This is the body of a model aircraft servo. Datum: middle of the base, x along the case, z up, in mm.
- Motor 17 x 16, x -10.2, front face z 21.1, 5 mm boss, screws at y ±5.5; its pinion reaches z 25.0.
- Gear pins: 2 mm, x -1.2, foot z 21.7; 1.5 mm, x -10.8, foot z 26.1, its gear's face z 28.15, its skirt 7.5 inside, down to 24.95.
- First wheel, 15.25 across, drops over the 2 mm pin to z 23.25.
- Output bearing, bore 6, x 10.2, z 26.6 to 29.1, 170 N sideways.
- Potentiometer 11 x 4.5, 4 mm bush, under it from z 21.1; its terminal tongue, 5.6 wide, reaches out to x 17.6 at z 16.6 to 19.6.
- Circuit board, top face z 4.9.
- Covers at z 3.0 and 24.3; four 2 mm screws at x ±18.1, y ±7.6.
- Lead sleeve 6.6 wide at +x, z 3.0.

Tray opening 41.5 x 20.5. 50,000 a year.

Every axis has to hold its place to the others, so I put them all in one moulding of PA6-GF30: a tube with a 1.2 mm deck across it at z 21.1.

The 1.5 mm pin stands almost over the motor shaft. It gets a 7 mm tower, hollow for the pinion. One side is cut flat, which opens the mesh and lets the first wheel drop past with 0.2 mm to spare.

The bearing sits on a hollow boss. 170 N acting 5.55 mm above the deck bends its root to about 37 MPa, before the three ribs that brace it help. The bore through the boss centres the potentiometer's bush, and a heel and a screw boss beside it take a clamp strap.

Pin seats are 0.015 mm under size, for a press fit. Walls are 1.1 mm with 0.55° of draft. The long screw passages are cored from both ends, so that neither core pin is long and thin. Four ribs come down to the board.

The model, in CadQuery:

```python
"""Middle case."""

import math
import cadquery as cq

LENGTH = 41
WIDTH = 20
CORNER_R = 1.0
LOW_SEAM_Z, SEAM_Z = 3.0, 24.3
SEAM_BREAK = 0.12
DRAFT = 0.55
WALL = 1.1
STEP_INSET, STEP_H, STEP_PLAY = 0.65, 0.7, 0.05  # stepped joints between the case parts
LIP_T, ROOT_R = 0.55, 0.4
ROOM_INSET = STEP_INSET + STEP_PLAY + LIP_T
SCREW_X, SCREW_Y = 18.1, 7.6  # case screws
CLEAR_D = 2.2
PILOT_D = 1.65
POST_R = 2.15
CORNERS = [(i * SCREW_X, j * SCREW_Y) for i in (-1, 1) for j in (-1, 1)]
CENTRE_BOSS_D = 4.4
MOTOR_MODULE, MOTOR_PINION_TEETH, WHEEL_1_TEETH = 0.3, 10, 50
OUTER_MODULE, PINION_2_TEETH, WHEEL_3_TEETH = 0.4, 10, 38
OUTPUT_X, OUTPUT_CENTRES = 10.2, 11.4  # the output axis, and its distance from the 2 mm gear pin
CENTRE_X = OUTPUT_X - OUTPUT_CENTRES
OUTER_X = CENTRE_X - OUTER_MODULE * (PINION_2_TEETH + WHEEL_3_TEETH) / 2
MOTOR_X = CENTRE_X - MOTOR_MODULE * (MOTOR_PINION_TEETH + WHEEL_1_TEETH) / 2
CENTRE_PIN_D = 2
OUTER_PIN_D = 1.5
PIN_PRESS = 0.015
GEAR_1_Z = 23.25
GEAR_2_Z = 24.95
DRUM_DEPTH = 3.2
OUTPUT_Z = 26.6
BEARING_BORE = 6
BOSS_SEAT_D = BEARING_BORE - 0.01
LEAD_IN = 0.2
DECK_Z, DECK_T = 21.1, 1.2  # underside
DECK_TOP = DECK_Z + DECK_T
TOWER_D, TOWER_FACE_X, TOWER_ROOF_Z = 7, 1.75, 25.3  # gear 1 drops past its flat face
END_PLAY = 0.05
TOWER_TOP = GEAR_2_Z + DRUM_DEPTH - END_PLAY
CENTRE_PIN_Z, OUTER_PIN_Z = 21.7, 26.1
OUTPUT_BOSS_D, OUTPUT_BOSS_TOP, DECK_RIB_T, GUSSET_TOP = 6.7, 29.0, 1.0, 26.2
POCKET_T, POCKET_Z, POCKET_PLAY = 0.9, 17.6, 0.1  # walls round motor and potentiometer
CLAMP_XS = (3, 13.5)
CLAMP_T = 0.9
CLAMP_Y = 7.7
MOTOR_D = 17
MOTOR_BOSS_D = 5
MOTOR_BOSS_PLAY = 0.03
MOTOR_SCREW_Y = 5.5
MOTOR_SCREW_HOLE = 1.8
POT_D = 11
POT_H = 4.5
POT_BUSH_D = 4
POT_TONGUE_W = 5.6
POT_BACK_Z = DECK_Z - POT_H
RETAINER_X = 2.3
RETAINER_BOSS_D = 4.2
HEEL_X = -0.5
HEEL_L = 1.0
HEEL_W = 2.4
HEEL_H = 0.2
BOARD_Z = 3.9
BOARD_T = 1.0
BOARD_TOP = BOARD_Z + BOARD_T
BOOT_NECK_W = 6.6
BOOT_H = 3.2
BOOT_SQUEEZE = 0.4  # the window is this much lower than the lead sleeve, and grips it
SLOPE = math.tan(math.radians(DRAFT))


def plan(z, inset=0.0):
    """The case's outline, set in all round."""
    outline = cq.Sketch().rect(LENGTH - 2 * inset, WIDTH - 2 * inset).vertices().fillet(max(CORNER_R - inset, 0.4))
    return cq.Workplane(origin=(0, 0, z)).placeSketch(outline)


def room_plan(z, inset, post_r):
    """The inside of the case between its corner posts."""
    x, y = LENGTH / 2 - inset, WIDTH / 2 - inset
    px, py = SCREW_X - post_r, SCREW_Y - post_r
    points = [(x, -py), (x, py), (px, py), (px, y), (-px, y), (-px, py),
              (-x, py), (-x, -py), (-px, -py), (-px, -y), (px, -y), (px, -py)]
    face = cq.Face.makeFromWires(cq.Wire.makePolygon([cq.Vector(u, v, z) for u, v in points], close=True))

    def at_wall(v):
        return abs(v.X) > x - 0.01 or abs(v.Y) > y - 0.01

    face = face.fillet2D(post_r, [v for v in face.Vertices() if not at_wall(v)])
    face = face.fillet2D(ROOT_R + 0.2, [v for v in face.Vertices() if at_wall(v)])
    return face.outerWire()


def room(mouth, floor, inset, post_r):
    """A drafted hollow of the case, rounded at its floor."""
    lean = SLOPE * abs(floor - mouth)
    hollow = cq.Solid.makeLoft([room_plan(mouth, inset, post_r), room_plan(floor, inset + lean, post_r + lean)], True)
    return cq.Workplane(obj=hollow).faces(">Z" if floor > mouth else "<Z").edges().fillet(ROOT_R)


def turned(*points):
    """A round piece from the (diameter, z) points of its half section."""
    return cq.Workplane("XZ").polyline([(d / 2, z) for d, z in points]).close().revolve(360, (0, 0, 0), (0, 1, 0))


def peg(d, z0, z1):
    """A drafted pin, d across at z0 and narrowing toward z1."""
    height = abs(z1 - z0)
    return cq.Workplane(obj=cq.Solid.makeCone(d / 2, d / 2 - SLOPE * height, height, cq.Vector(0, 0, z0), cq.Vector(0, 0, z1 - z0)))


def fin(x, y, length, width, z0, z1):
    """A drafted rib, full size at z0 and narrowing toward z1."""
    less = 2 * SLOPE * abs(z1 - z0)
    return (
        cq.Workplane(origin=(x, y, z0))
        .rect(length, width)
        .workplane(offset=z1 - z0)
        .rect(length - less, width - less)
        .loft(ruled=True)
    )


def pin_seat(d, mouth, floor):
    """A blind seat for a gear pin, with its lead-in."""
    return turned((0, mouth), (d + 2 * LEAD_IN, mouth), (d, mouth + math.copysign(LEAD_IN, floor - mouth)), (d, floor), (0, floor))


def lead_notch():
    """The window that the strain relief lies in, half in each case part."""
    return cq.Workplane(origin=(LENGTH / 2 - 2.5, 0, LOW_SEAM_Z)).box(
        3, BOOT_NECK_W, BOOT_H - BOOT_SQUEEZE, centered=(False, True, True)
    )


def motor_core():
    """The bore through the deck and up into the tower; it centres the motor's boss."""
    return peg(MOTOR_BOSS_D + MOTOR_BOSS_PLAY, DECK_Z, TOWER_ROOF_Z).translate((MOTOR_X, 0, 0))


def pot_core():
    """The bore through the output boss; it centres the potentiometer's bush."""
    return peg(POT_BUSH_D + 0.1, DECK_Z, OUTPUT_BOSS_TOP).translate((OUTPUT_X, 0, 0))


def screw_core(end):
    """Half of a screw passage in the middle case, from one end to its waist."""
    waist = (LOW_SEAM_Z + SEAM_Z) / 2 + STEP_H
    return peg(CLEAR_D + 2 * SLOPE * abs(end - waist), end, waist)


def retainer_core():
    """The pilot hole for the retainer's screw, through its boss and the deck."""
    return peg(PILOT_D, POT_BACK_Z, DECK_TOP).translate((RETAINER_X, 0, 0))


def gusset(reach):
    """A drafted rib on the deck, along x from the output axis into the wall, that rises toward the boss."""
    sections = [
        cq.Workplane(origin=(0, 0, z))
        .rect(length, DECK_RIB_T - 2 * SLOPE * (z - DECK_TOP), centered=(False, True))
        .val()
        for z, length in ((DECK_TOP, reach), (SEAM_Z, reach), (GUSSET_TOP, BEARING_BORE / 2))
    ]
    return cq.Workplane(obj=cq.Solid.makeLoft(sections, True))


case = plan(LOW_SEAM_Z).extrude(SEAM_Z - LOW_SEAM_Z, taper=DRAFT)
case = case.faces("<Z or >Z").edges().chamfer(SEAM_BREAK)

# Stepped joints, gear tray and the room under the deck
case = (
    case.union(plan(SEAM_Z, STEP_INSET + STEP_PLAY).extrude(STEP_H))
    .cut(room(SEAM_Z + STEP_H, DECK_TOP, ROOM_INSET, POST_R))
    .cut(plan(LOW_SEAM_Z, STEP_INSET).extrude(STEP_H))
    .cut(room(LOW_SEAM_Z + STEP_H, DECK_Z, WALL, POST_R))
    .cut(lead_notch())
)

# Screw passages, cored from both ends
for x, y in CORNERS:
    for end in (LOW_SEAM_Z + STEP_H, SEAM_Z + STEP_H):
        case = case.cut(screw_core(end).translate((x, y, 0)))

# Tower that carries the outer pin over the motor pinion, open toward gear 1
tower_face = cq.Plane(origin=(OUTER_X + TOWER_FACE_X, 0, TOWER_ROOF_Z), xDir=(0, 1, 0), normal=(1, 0, SLOPE))
tower = peg(TOWER_D, DECK_TOP, TOWER_TOP).translate((OUTER_X, 0, 0))
tower = tower.cut(cq.Workplane(tower_face).rect(20, 20).extrude(10))
case = case.union(tower).cut(motor_core())
case = case.cut(
    cq.Workplane(origin=(MOTOR_X, 0, DECK_Z))
    .pushPoints([(0, -MOTOR_SCREW_Y), (0, MOTOR_SCREW_Y)])
    .circle(MOTOR_SCREW_HOLE / 2)
    .extrude(DECK_T)
)

# Seats for the gear pins
case = (
    case.union(peg(CENTRE_BOSS_D, DECK_TOP, GEAR_1_Z - END_PLAY).translate((CENTRE_X, 0, 0)))
    .cut(pin_seat(CENTRE_PIN_D - PIN_PRESS, GEAR_1_Z - END_PLAY, CENTRE_PIN_Z).translate((CENTRE_X, 0, 0)))
    .cut(pin_seat(OUTER_PIN_D - PIN_PRESS, TOWER_TOP, OUTER_PIN_Z).translate((OUTER_X, 0, 0)))
)

# Ribbed boss for the lower bearing
boss = turned((0, DECK_TOP), (OUTPUT_BOSS_D, DECK_TOP), (OUTPUT_BOSS_D - 0.1, OUTPUT_Z), (BOSS_SEAT_D, OUTPUT_Z),
              (BOSS_SEAT_D, OUTPUT_BOSS_TOP - 0.3), (BOSS_SEAT_D - 0.4, OUTPUT_BOSS_TOP), (0, OUTPUT_BOSS_TOP))
case = case.union(boss.translate((OUTPUT_X, 0, 0)))
for turn, wall in ((-90, WIDTH / 2), (0, LENGTH / 2 - OUTPUT_X), (90, WIDTH / 2)):
    case = case.union(gusset(wall - 1).rotate((0, 0, 0), (0, 0, 1), turn).translate((OUTPUT_X, 0, 0)))
case = case.cut(pot_core())


def pocket_ring(x, d):
    """A drafted wall under the deck, round a piece d across."""
    bore = d + 2 * POCKET_PLAY
    ring = turned((bore, DECK_Z), (bore + 2 * POCKET_T + 0.1, DECK_Z), (bore + 2 * POCKET_T, POCKET_Z), (bore + 0.1, POCKET_Z))
    return ring.translate((x, 0, 0))


# Motor cradle, keyed pocket for the potentiometer and the retainer's heel and boss
cradle = pocket_ring(MOTOR_X, MOTOR_D).intersect(fin(MOTOR_X + 10, 0, 10, 11, DECK_Z, POCKET_Z))
pocket = pocket_ring(OUTPUT_X, POT_D).cut(
    fin(OUTPUT_X + POT_D / 2, 0, 4, POT_TONGUE_W + 2 * POCKET_PLAY, POCKET_Z, DECK_Z)
)
case = (
    case.union(cradle)
    .union(pocket)
    .union(fin(HEEL_X + HEEL_L / 2, 0, 2 * HEEL_L + 0.3, HEEL_W + 0.3, DECK_Z, POT_BACK_Z + HEEL_H))
    .union(fin(HEEL_X, 0, HEEL_L, HEEL_W, POT_BACK_Z + HEEL_H, POT_BACK_Z))
    .union(peg(RETAINER_BOSS_D, DECK_Z, POT_BACK_Z + HEEL_H).translate((RETAINER_X, 0, 0)))
    .cut(retainer_core())
)

# Ribs that the board lies against
for x in CLAMP_XS:
    for side in (-1, 1):
        case = case.union(fin(x, side * (CLAMP_Y + 0.7), CLAMP_T + 0.25, 1.7, DECK_Z, BOARD_TOP))

result = case
```
